- Carries a drone's camera between roll and pitch axes. Datum: where the axes cross; X forward, Y left, Z up.
- Roll motor's turning face: X -19.5. Pitch motor's foot: Y 19, with its turning end at the camera. Both are 15 mm across, with three M1.6 threads, 2.8 deep, on a 9.5 mm circle and a 3.4 mm wire bore.
- Camera: Y ±11; its rear sweeps a 12.7 mm radius. A 2.2 mm hole in its right side takes a 2 mm pin.
- Pitch stops at 23° up and 93° down: 2 mm camera pegs, 2.4 long, on the right, 7 mm from the axis, at 105° and 325° from forward through up.
- Roll stops at 37°: fixed faces each side, 43.8° above level, radii 9.3 to 11.2, X -27.5 to -21.
- A 6.7 g balance ring, 5.7 mm bore, sits outside on the right.
- Motors peak at 8 mN·m.
- 60,000 a year.

With one arm the camera would hang from the pitch motor's tiny bearings, so the yoke holds it on both sides: motor on the left, pin on the right. PA6-GF30 keeps it stiff with arms 2.4 mm thick. It is moulded with the parting through both axes and three slides for the holes.

The two motor seats are 16 mm discs, 3 mm thick. Their screws are sunk to a 1.6 mm floor, so M1.6 x 4 screws enter the motors by 2.4 mm of the 2.8 available. A 4.2 mm hole in each passes the wires. The rear disc ends 16.5 mm from the pitch axis and clears the turning camera by 3.8 mm.

The arms are 9 mm high. On the right that height is also the pitch stop, since its upper and lower edges meet the camera's pegs at 23° and 93°. A 5.6 mm boss outside carries the balance ring, and the pin presses into a 1.98 mm hole through it. Two lugs, 14° wide and level with the roll axis, reach back to the roll stops.

CAD program (CadQuery, mm):

```python
"""Roll yoke. The roll and pitch axes cross at X 68, Y 0, Z 20 here, not at the origin."""

import math
import cadquery as cq

CLEAR = {1.4: 1.6, 1.6: 1.8, 1.7: 1.9, 2: 2.2}
RECESS = {1.4: 3, 1.6: 3.5, 1.7: 3.6, 2: 4.3}
DOWEL_PRESS = 1.98
ROLL_X = 40.5
EYE_X = 68
EYE_Z = 20
GIMBAL_H = 8
GIMBAL_PCD = 9.5
LINK_D = 16
LINK_T = 3
LINK_FLOOR = 1.6
YOKE_H = 9
CABLE_HOLE = 4.2
STOP_R = (8.1, 10.1)
ROLL_LUG_R = 11
STOP_SPAN = 14
ROLL_LUGS_X = (44, 47)
IDLER_D = 5.6
CAMERA_W = 22
IDLER_Y = -14.4
IDLER_BOSS = -16.4


def polar(r, angle):
    return r * math.cos(math.radians(angle)), r * math.sin(math.radians(angle))


def corners(points):
    """Each corner of an anticlockwise outline: its place, the ways in and out, its turn and its radius."""
    flat = [cq.Vector(x, y, 0) for x, y, _ in points]
    for k, here in enumerate(flat):
        into, out = (here - flat[k - 1]).normalized(), (flat[(k + 1) % len(flat)] - here).normalized()
        yield here, into, out, math.atan2(into.cross(out).z, into.dot(out)), points[k][2]


def inset(points, d):
    moved = []
    for here, into, out, turn, r in corners(points):
        p = here + cq.Vector(0, 0, 1).cross(into + out).normalized() * (d / math.cos(turn / 2))
        moved.append((p.x, p.y, r and r - math.copysign(1, turn) * d))
    return moved


def outline(points, z):
    """The wire of an outline with round corners; its first corner is sharp."""
    drawing = cq.Workplane("XY", origin=(0, 0, z)).moveTo(*points[0][:2])
    for here, into, out, turn, r in list(corners(points))[1:]:
        reach = r * math.tan(abs(turn) / 2)
        start, end = here - into * reach, here + out * reach
        drawing = drawing.lineTo(start.x, start.y)
        if r:
            drawing = drawing.tangentArcPoint((end.x, end.y), relative=False)
    return drawing.close().val()


def wedge(r0, r1, middle, span):
    """An outline between two radial lines."""
    return [polar(r, middle + s * span / 2) for r, s in ((r0, -1), (r1, -1), (r1, 1), (r0, 1))]


GIMBAL_HOLES = [polar(GIMBAL_PCD / 2, 120 * k) for k in range(3)]
back, left, right = ROLL_X + GIMBAL_H, CAMERA_W / 2 + GIMBAL_H, IDLER_Y
ROLL = cq.Plane(origin=(back, 0, EYE_Z), xDir=(0, 0, -1), normal=(1, 0, 0))
PITCH = cq.Plane(origin=(EYE_X, left, EYE_Z), xDir=(1, 0, 0), normal=(0, -1, 0))


def motor_seat(on, way):
    """Three sunk screw holes and the cable's hole, in a link that lies that way from a gimbal motor's end."""
    screws = cq.Workplane(on).pushPoints(GIMBAL_HOLES).circle(CLEAR[1.6] / 2).extrude(way * (LINK_T + 1))
    recesses = (
        cq.Workplane(on)
        .workplane(offset=way * LINK_FLOOR)
        .pushPoints(GIMBAL_HOLES)
        .circle(RECESS[1.6] / 2)
        .extrude(way * (LINK_T + 1 - LINK_FLOOR))
    )
    cable = cq.Workplane(on).circle(CABLE_HOLE / 2).extrude(way * (LINK_T + 1))
    return screws.union(recesses).union(cable)


plan = [(EYE_X, left + LINK_T - 0.3, 0), (back + 6.5, left + LINK_T - 0.3, 6), (back + 0.3, 10.5, 6), (back + 0.3, right + 0.2, 6), (EYE_X, right + 0.2, 0),
        (EYE_X, right + LINK_T - 0.4, 0), (back + LINK_T - 0.3, right + LINK_T - 0.4, 3.6), (back + LINK_T - 0.3, 9.9, 3.6), (back + 7.9, left + 0.3, 3.6), (EYE_X, left + 0.3, 0)]

# The arm narrows by 2 degrees each way from its middle
narrowed = inset(plan, YOKE_H / 2 * math.tan(math.radians(2)))
arm = cq.Solid.makeLoft([outline(plan, EYE_Z), outline(narrowed, EYE_Z + YOKE_H / 2)], True)
yoke = cq.Workplane(obj=arm).mirror("XY", (0, 0, EYE_Z), union=True)

roll_link = cq.Workplane(ROLL).circle(LINK_D / 2).extrude(LINK_T).faces(">X").edges().fillet(0.6)
pitch_link = cq.Workplane(PITCH).circle(LINK_D / 2).extrude(-LINK_T).faces(">Y").edges().fillet(1)
idler = cq.Workplane("XZ", origin=(EYE_X, right, EYE_Z)).circle((YOKE_H + 0.6) / 2).extrude(0.2 - LINK_T)
boss = cq.Workplane("XZ", origin=(EYE_X, right, EYE_Z)).circle(IDLER_D / 2).extrude(right - IDLER_BOSS)
yoke = yoke.union(roll_link).union(pitch_link).union(idler).union(boss)

for middle in (0, 180):  # these meet the roll stops
    lug = (
        cq.Workplane("YZ", origin=(ROLL_LUGS_X[0], 0, EYE_Z))
        .polyline(wedge(STOP_R[0], ROLL_LUG_R, middle, STOP_SPAN))
        .close()
        .extrude(back + 2.2 - ROLL_LUGS_X[0])
    )
    yoke = yoke.union(lug)

dowel = (
    cq.Workplane("XZ", origin=(EYE_X, IDLER_BOSS, EYE_Z))
    .circle(DOWEL_PRESS / 2)
    .extrude(IDLER_BOSS - right - LINK_T)
)
yoke = yoke.cut(motor_seat(ROLL, 1)).cut(motor_seat(PITCH, -1)).cut(dowel)

result = yoke
```
